An artificial finger swings sideways, ±15°, on a flat aluminium eye held to a printed plate by one M4 screw. The screw has to be fully tight and the eye still free. Design the piece that makes this possible; 120 a year.

Take the washer's top face as datum. The eye rests there: 4.8 mm thick, with a finished 6 mm hole. The washer is hard steel, 0.4 mm thick, and a threaded insert starts directly beneath it. The screw is 10 mm long under a 7.6 mm button head and needs at least 3 mm of thread in the insert. Above the eye the plate leaves a round recess of 9.6 mm diameter.

Gripping tips the finger with about 2.5 N·m, so slack matters. A tail behind the eye takes this moment into the plate. Sweat gets in.

The clamp force must bypass the eye, so I use a metal sleeve that stands on the washer and takes the screw's full load. Its barrel is 4.88 mm long, 0.08 more than the eye's thickness. That difference is the eye's only end play, and it depends on turned and milled sizes, not on the print.

The barrel is 5.95 mm in diameter, to run in the 6 mm hole, with a 4.1 mm bore for the screw. A 9 mm collar, 1.2 mm thick, keeps the eye down and is wide enough for the whole screw head. With this collar the screw still has 3.5 mm of thread in the insert. The fillet beneath the head may reach 4.7 mm in diameter, 0.6 mm more than the bore, and on a sharp edge the head would ride on it instead of seating flat. So the bore's upper edge is countersunk to 4.8 mm.

I turn it from 304 stainless bar, for the sweat. Barrel, collar and bore come from one chucking, so they run true. A 0.3 mm chamfer leads the barrel into the eye.

CAD program (build123d, mm):

```python
"""Swivel sleeve. The swivel's journal. Its screw clamps it on the washer and the insert, so the eye's play lies between metal faces, whatever the print's sizes.
z = 0 is the collar's top, under the screw's head; the washer's top face lies at z = -6.08."""

from build123d import *

RUN_PLAY = 0.05
LEAD_IN = 0.3
TONGUE_T = 4.8
SLEEVE_D, SLEEVE_BORE, COLLAR_D, COLLAR_T, SWIVEL_PLAY = 6, 4.1, 9, 1.2, 0.08  # the sleeve's barrel is so much longer than the eye is thick
BORE_MOUTH_D = 4.8  # countersunk, to clear the fillet under the screw's head
SLEEVE_LONG = COLLAR_T + TONGUE_T + SWIVEL_PLAY
SLEEVE_R = (SLEEVE_D - RUN_PLAY) / 2
SLEEVE_SECTION = [(0, -SLEEVE_LONG), (SLEEVE_R - LEAD_IN, -SLEEVE_LONG), (SLEEVE_R, LEAD_IN - SLEEVE_LONG), (SLEEVE_R, -COLLAR_T), (COLLAR_D / 2, -COLLAR_T), (COLLAR_D / 2, 0), (0, 0)]


def make_turned(section):
    with BuildPart() as turned:
        with BuildSketch(Plane.XZ):
            Polygon(*section, align=None)
        revolve(axis=Axis.Z)
    return turned.part


with BuildPart() as sleeve:
    add(make_turned(SLEEVE_SECTION))
    CounterSinkHole(SLEEVE_BORE / 2, BORE_MOUTH_D / 2, counter_sink_angle=90)

result = sleeve.part
```
